- The right cheek of a toy forklift's mast. It ties the mast to the body, carries a dashboard and catches the truck if it tips, within 10 degrees.
- Datum: on the floor, front axle at x = 1; x forward, z up, in mm. Its inner face is 17.5 from the middle; the carriage runs inside.
- All neighbours are 2.5 thick; their slots for this piece are 9.8 × 2.8.
- Bulkhead: x = 10 to 12.5, slit 2.8 wide from below up to z = 72. It drops in from above.
- Deck: top at z = 57.5, ends at x = 10.
- Foot plate: top z = 13, slot at x = 28. Top plate: underside z = 117.5, slot at x = 33.5.
- Rails: x = 21 to 23.5 and 43.5 to 46, heads above z = 99.5, slots at z = 109.
- Guide for the carriage: x = 26.5 to 40.5, flat against the inner face, held by foot and top plate.
- Dashboard: underside rises at 42 degrees from (−8.1, 77.1), slot 10.5 up.
- Load: 10 N down at x = 120.
- Black outside; no glue; 30,000 a year.

Six plates and the bulkhead meet this piece at its edges, and the guide only lies flat against its inner face, so one profile laser cut from 2.5 mm MDF can hold them all. Five round tabs with 5.6 mm necks go through foot, top, dashboard and both rail heads. Rubber rings lock them.

The bulkhead's slit ends at z = 72. I cut a matching slit, 2.8 mm wide, down to the same height, so that the two plates cross and hook together. The neck below the slit is 14.5 mm high. If it took the whole load alone, it would see 10 × 109 / 88 = 12 N/mm², about half of what thin MDF bears. The lobe behind it stands on the deck and carries the dashboard on its sloping edge.

Steps 2.5 mm deep let the rail heads lie flush front and rear. At the lower front a toe reaches down to z = 5.5 at x = 46. It touches the floor after 7 degrees of tipping.

The part in build123d (millimetres):

```python
"""Mast side. Its neck passes the bulkhead; the lobe behind it stands on the main deck and carries the dashboard."""

from math import cos, radians, sin
from build123d import *

T = 2.5
PLAY = 0.3  # of a tab in its slot: 0.1 for the cut and 0.2 for the board's thickness (EN 622-1)
RING_CORD = 2.5
RING_TAB, RING_NECK, RING_TAB_OUT = 9.5, 5.6, 5.5
RING_SEAT = 0.95  # the neck squeezes the ring 0.3 against the board
FLOOR_Z = 8
DECK_Z = 55
FLOOR_TOP, DECK_TOP = FLOOR_Z + T, DECK_Z + T
BULKHEAD_X = 10
BULKHEAD_LAP_Z = 72  # where bulkhead and mast sides are halved
DASH = ((-8.1, 77.1), 42)
DASH_LENGTH = 21
DASH_RING = 10.5
MAST_X = 33.5
MAST_DEPTH = 25
MAST_TOP = 117.5
MAST_REAR, MAST_FRONT = MAST_X - MAST_DEPTH / 2, MAST_X + MAST_DEPTH / 2
FOOT_TOP, FOOT_RING_X = FLOOR_TOP + T, 28
TOE_X, TOE_Z = 39, 5.5  # an overloaded truck tips by 7 degrees and stands on these toes
MAST_SHOULDER, HEAD_Z, MAST_RING_Z = 89, 99.5, 109


def on(slant, u, v=0):
    """The point u along a slanted plate and v above its face."""
    (x, z), angle = slant
    c, s = cos(radians(angle)), sin(radians(angle))
    return x + u * c - v * s, z + u * s + v * c


def at(point, angle=0):
    return Location((*point, 0), (0, 0, angle))


def outline(corners):
    with BuildSketch() as shape:
        Polygon(*[corner[:2] for corner in corners], align=None)
        for u, v, *radius in corners:
            if radius:
                fillet(shape.vertices().sort_by_distance((u, v, 0))[0], radius[0])
    return shape.sketch


def both_sides(half):
    """The corners of one half, and their mirror image about v."""
    return half + [(-u, *rest) for u, *rest in reversed(half) if u]


def ring_tab():
    """A round head over a neck, for a rubber ring."""
    with BuildSketch() as shape:
        add(outline(both_sides([(RING_TAB / 2, 0), (RING_TAB / 2, T + RING_TAB_OUT - 0.9, 2.5), (0, T + RING_TAB_OUT + 0.3, 7)])))
        with Locations((0, T + RING_SEAT)), GridLocations(RING_NECK + RING_CORD, 0, 2, 1):
            Circle(RING_CORD / 2, mode=Mode.SUBTRACT)
    return shape.sketch


left, right = BULKHEAD_X, BULKHEAD_X + T
step = HEAD_Z - PLAY
with BuildPart() as part:
    with BuildSketch():
        add(outline([(right, FOOT_TOP), (TOE_X, FOOT_TOP), (TOE_X, TOE_Z, 2), (MAST_FRONT, TOE_Z, 2), (MAST_FRONT, step), (MAST_FRONT - T, step),
                     (MAST_FRONT - T, MAST_TOP), (MAST_REAR + T, MAST_TOP), (MAST_REAR + T, step), (MAST_REAR, step), (MAST_REAR, MAST_SHOULDER, 3),
                     (right + PLAY / 2, MAST_SHOULDER, 1), (right + PLAY / 2, BULKHEAD_LAP_Z), (left - PLAY / 2, BULKHEAD_LAP_Z), (left - PLAY / 2, MAST_SHOULDER, 2),
                     on(DASH, DASH_LENGTH), on(DASH, T), (on(DASH, T)[0], DECK_TOP, 1), (right, DECK_TOP)]))
        with Locations(at((MAST_X, MAST_TOP)), at((MAST_FRONT - T, MAST_RING_Z), -90), at((MAST_REAR + T, MAST_RING_Z), 90),
                       at((FOOT_RING_X, FOOT_TOP), 180), at(on(DASH, DASH_RING), DASH[1])):
            add(ring_tab())
    extrude(amount=T)

result = part.part
```
